At a robot's elbow, two opposed tapered roller bearings of 95 mm outside diameter are preloaded by flanged caps, one on each side, and this part sets how far a cap goes in. It lies between the ear's machined face and the cap's flange, which is 170 mm across. On the bearing axis, the cap's spigot is 95 mm in diameter and passes through the part; four M8 screws on a 148 mm circle, at 45° to the arm's line, clamp it. The gap that gives the right turning torque differs from one elbow to the next, between 0.2 and 0.8 mm. The joint swings all day and is greased; 800 are needed a year.

Thickness is the function here, so it should come from the stock and not from machining. I cut the part from rolled stainless 304 shim, which keeps its thickness and doesn't rust in the joint.

The nominal part is 0.5 mm, the middle of the range asked for. The fitter measures the turning torque and swaps it for a thinner or thicker one; the same laser program cuts the whole set.

The ring covers the flange's full seat, so the screws clamp it flat. It is 169 mm across, 0.5 mm inside the flange's edge all round. The hole is 95.5 mm and passes the 95 mm spigot with 0.25 mm each side, so the shim can't be caught under the spigot. Four 9 mm holes on the 148 mm circle take the M8 screws.

CAD program (CadQuery, mm):

```python
"""Elbow shim."""

import math
import cadquery as cq

CLEARANCE = {3: 3.4, 4: 4.5, 5: 5.5, 6: 6.6, 8: 9, 10: 11, 12: 13.5, 16: 17.5, 20: 22}


def polar(r, angle, centre=(0, 0)):
    return (centre[0] + r * math.cos(math.radians(angle)), centre[1] + r * math.sin(math.radians(angle)))


def ring(pcd, count, start=0):
    return [polar(pcd / 2, start + 360 * k / count) for k in range(count)]


LARGE_OUTER = 95  # ISO 355 32012
SHIM = 0.5  # sets each pair's preload; picked from 0.2 to 0.8 by the pivot's turning torque
ELBOW_D = 170
ELBOW_CAP_SCREWS = ring(148, 4, 45)

d = ELBOW_D
seat = LARGE_OUTER
screws = ELBOW_CAP_SCREWS
m = 8

result = (
    cq.Workplane("XY")
    .circle(d / 2 - 0.5)
    .circle((seat + 0.5) / 2)
    .pushPoints(screws)
    .circle(CLEARANCE[m] / 2)
    .extrude(SHIM)
)
```
